Design the coloured front skin of a centrifuge's control panel: it covers the keys and frames the display. Coordinates are from the display's middle, on the floor of the panel's recess, x right and y up.

- Recess, 1.2 mm deep: top edge at y = 13.3, top corners at x = ±50.8 rounded 6.3 mm, sides curving in to (±31.2, −18.2), then an arc down to y = −30.6.
- A clear window, 55 × 23 mm, lies flush with the floor at the origin. The middle 49 × 19 mm must stay visible.
- Key stems, 3.5 mm wide, end 0.5 mm above the floor at (±36, 0) for door and start and (±18, −18) for programs. They travel 0.25 mm at 1.6 N. Each stands in an 11 mm round opening in the floor, centred 0.5 mm nearer the bottom edge than the stem; the film is free to bend over it. A finger should find each key and need 6 N at most.
- A 7 mm encoder neck stands at (0, −22), under a 25 mm knob.
- Wiped with detergent or 70% ethanol.
- 3,000 a year.

The skin must be closed over the keys and still bend by 0.3 mm under a finger. Polycarbonate film 0.25 mm thick does this; at twice the thickness it would be eight times as stiff. I estimate 4.6 N per key, to be tested.

Each key is a dome raised 0.55 mm, which a finger can find. Its underside rests 0.05 mm above the stem, so the film does not hold the switch down. Door and start get 12 mm domes, the programs 9 mm. The smaller ones end 1.4 mm outside the knob's edge.

The film is cut away over the display, 49 × 19 mm. That leaves a border of 3 mm at the sides and 2 mm above and below to glue to the window. An 8 mm hole clears the encoder's neck by 0.5 mm, and the outline stays 0.3 mm inside the recess.

The domes are embossed warm, then the outline and openings are cut. Ethanol on the strained domes needs a wipe test.

The part in OpenSCAD (millimetres):

```openscad
// Overlay.

$fn = 96;

IN = 25.4;
eps = 0.01;

OVERLAY_EDGE = [[50.5, 13], [31, -18], -30.3];  // top corner, where the flank meets the chin, lowest y
OVERLAY_R = 6;
OVERLAY_T = 0.01 * IN;
EMBOSS = 0.55;
KNOB_HOLE = 8;
DISPLAY_SIZE = [49, 19];
KEYS = [[-36, 0, 12], [36, 0, 12], [-18, -18, 9], [18, -18, 9]];  // door, start, two programs: x, y, diameter
KNOB_AT = [0, -22];

// Points along an arc, without its end point.
function arc(centre, r, from, to, steps = 48) =
    [for (i = [0 : steps - 1])
        let (a = from + (to - from) * i / steps)
        centre + r * [cos(a), sin(a)]];

module overlay_outline() {
    corner = OVERLAY_EDGE[0];
    chin = OVERLAY_EDGE[1];
    bottom = OVERLAY_EDGE[2];

    // chin arc, centred on x = 0
    rise = chin.y - bottom;
    chin_r = (chin.x * chin.x + rise * rise) / (2 * rise);
    chin_centre = [0, bottom + chin_r];
    chin_a = atan2(chin.y - chin_centre.y, chin.x);

    // flank arc, tangent to the chin and ending in the top corner
    out = [cos(chin_a), sin(chin_a)];
    chord = corner - chin;
    flank_r = -(chord * chord) / (2 * (chord * out));
    flank_centre = chin - flank_r * out;
    corner_a = atan2(corner.y - flank_centre.y, corner.x - flank_centre.x);

    right = concat(
        arc(chin_centre, chin_r, -90, chin_a),
        arc(flank_centre, flank_r, chin_a, corner_a),
        [corner]
    );
    left = [for (i = [len(right) - 1 : -1 : 1]) [-right[i].x, right[i].y]];

    offset(r = OVERLAY_R)
        offset(delta = -OVERLAY_R)
            polygon(concat(right, left));
}

// The embossed keys, or with an inset the hollows under them.
// Their 45 degree flanks run on by eps below the base.
module key_domes(inset = 0) {
    for (key = KEYS)
        translate([key[0], key[1], OVERLAY_T - inset - eps])
            cylinder(
                h = EMBOSS + eps,
                r1 = key[2] / 2 - 0.4 * inset + eps,
                r2 = key[2] / 2 - EMBOSS - 0.4 * inset
            );
}

module overlay_blank() {
    difference() {
        overlay_outline();
        square(DISPLAY_SIZE, center = true);
        translate(KNOB_AT)
            circle(d = KNOB_HOLE);
    }
}

module overlay() {
    difference() {
        union() {
            linear_extrude(OVERLAY_T)
                overlay_blank();
            key_domes();
        }
        key_domes(OVERLAY_T);
    }
}

overlay();
```
